An actuator opens a stroke patient's thumb by a cord, and this part passes the pull to the thumb. Measure along the thumb from its base joint. The thumb is 19 mm thick, bends by 37° at 41 mm and ends about 34 mm beyond. It must be held at that bend, with its gripping side left bare. A 1.5 mm foam liner goes between part and skin. The 0.8 mm cord comes from behind, is guided above the first bone and is tied above the last one; it pulls back with up to 45 N. A 1.2 mm stay cord is fastened near 23 mm. Two straps, 10.5 mm wide, cross the part at 31.5 mm and at 10 mm beyond the bend. Production is ten a year.

The bend has to be held and the underside kept free, so the part is a rigid curved shell over the back of the thumb only. It is 3 mm thick, covers 84° of the circumference and follows the 37° bend from 14 mm to 27 mm beyond it. Its inner radius of 11 mm is the thumb plus the liner.

Tough resin, printed with the eye and horn upward, makes this double-curved body in one piece. The cord first passes a 2.6 mm eye on a post, 16.8 mm above the thumb's axis. It then ends at a horn with a 2 mm hole, 19 mm above the axis of the last bone. The horn is 5 mm thick and about 9 mm long at its root, where 45 N causes some 6 MPa.

Eye and horn stand clear of both strap positions. The stay's 1.6 mm hole lies between the eye and the first strap, and the shell's corners are rounded to 3.5 mm.

The model, in CadQuery:

```python
"""Thumb splint."""

from math import cos, radians, sin, tan
import cadquery as cq

THUMB_R = 9.5
THUMB_FIRST = 41
THUMB_BEND = 37
THUMB_BEND_R = 14
LINER_T = 1.5
LEVER_HOLE = 2
THUMB_SHELL_T, THUMB_ARC, THUMB_SPLINT_X, THUMB_SPLINT_END, THUMB_SPLINT_CORNER = 3, 42, 14, 27, 3.5
THUMB_EYE_X, THUMB_EYE_Z, THUMB_EYE_D, THUMB_EYE_BORE, THUMB_POST_W = (15, 21), 16.8, 6, 2.6, 5
HORN_SIDE = [(-4.5, 11.5), (4, 12), (3.5, 14.5), (-7, 23.5), (-12, 19.5), (-6.5, 14.5)]
HORN_EYE, HORN_T, HORN_CORNER = (-7.5, 19), 5, 1.2
STAY_HOLE, STAY_HOLE_D = (23, 4.5), 1.6


def across(x):
    """The plane across X at x; its sketch has y to the right and z up."""
    return cq.Workplane("YZ", origin=(x, 0, 0))


def arch(plane, r0, r1, half_angle):
    """A band of a ring, centred on the top."""
    s, c = sin(radians(half_angle)), cos(radians(half_angle))
    return (
        plane.moveTo(-r0 * s, r0 * c)
        .threePointArc((0, r0), (r0 * s, r0 * c))
        .lineTo(r1 * s, r1 * c)
        .threePointArc((0, r1), (-r1 * s, r1 * c))
        .close()
    )


def thumb_line(start, end):
    """The thumb's axis in XZ, from so far along its first bone to so far along its last."""
    s, c = sin(radians(THUMB_BEND)), cos(radians(THUMB_BEND))
    setback = THUMB_BEND_R * tan(radians(THUMB_BEND / 2))
    return (
        cq.Workplane("XZ")
        .moveTo(start, 0)
        .lineTo(THUMB_FIRST - setback, 0)
        .tangentArcPoint((THUMB_FIRST + setback * c, -setback * s), relative=False)
        .lineTo(THUMB_FIRST + end * c, -end * s)
    )


THUMB_TIP = cq.Plane(
    origin=(THUMB_FIRST, 0, 0),
    xDir=(cos(radians(THUMB_BEND)), 0, -sin(radians(THUMB_BEND))),
    normal=(0, -1, 0),
)

r = THUMB_R + LINER_T
splint = arch(across(THUMB_SPLINT_X), r, r + THUMB_SHELL_T, THUMB_ARC).sweep(
    thumb_line(THUMB_SPLINT_X, THUMB_SPLINT_END)
)
splint = splint.faces("<X or >X").edges("%LINE").fillet(THUMB_SPLINT_CORNER)

# the cord's eye on its post
eye_length = THUMB_EYE_X[1] - THUMB_EYE_X[0]
post_foot = r + THUMB_SHELL_T / 2
eye = (
    across(THUMB_EYE_X[0])
    .moveTo(0, (post_foot + THUMB_EYE_Z) / 2)
    .rect(THUMB_POST_W, THUMB_EYE_Z - post_foot)
    .extrude(eye_length)
    .moveTo(0, THUMB_EYE_Z)
    .circle(THUMB_EYE_D / 2)
    .extrude(eye_length)
    .moveTo(0, THUMB_EYE_Z)
    .circle(THUMB_EYE_BORE / 2)
    .cutBlind(eye_length)
)

horn_side = (
    cq.Sketch()
    .polygon(HORN_SIDE + HORN_SIDE[:1])
    .vertices(">Y or <X")
    .fillet(HORN_CORNER)
    .reset()
    .push([HORN_EYE])
    .circle(LEVER_HOLE / 2, mode="s")
    .reset()
)
horn = cq.Workplane(THUMB_TIP).placeSketch(horn_side).extrude(HORN_T / 2, both=True)

stay_hole = (
    cq.Workplane("XY", origin=(0, 0, THUMB_R))
    .pushPoints([STAY_HOLE])
    .circle(STAY_HOLE_D / 2)
    .extrude(r + THUMB_SHELL_T - THUMB_R)
)

result = splint.union(eye).union(horn).cut(stay_hole)
```
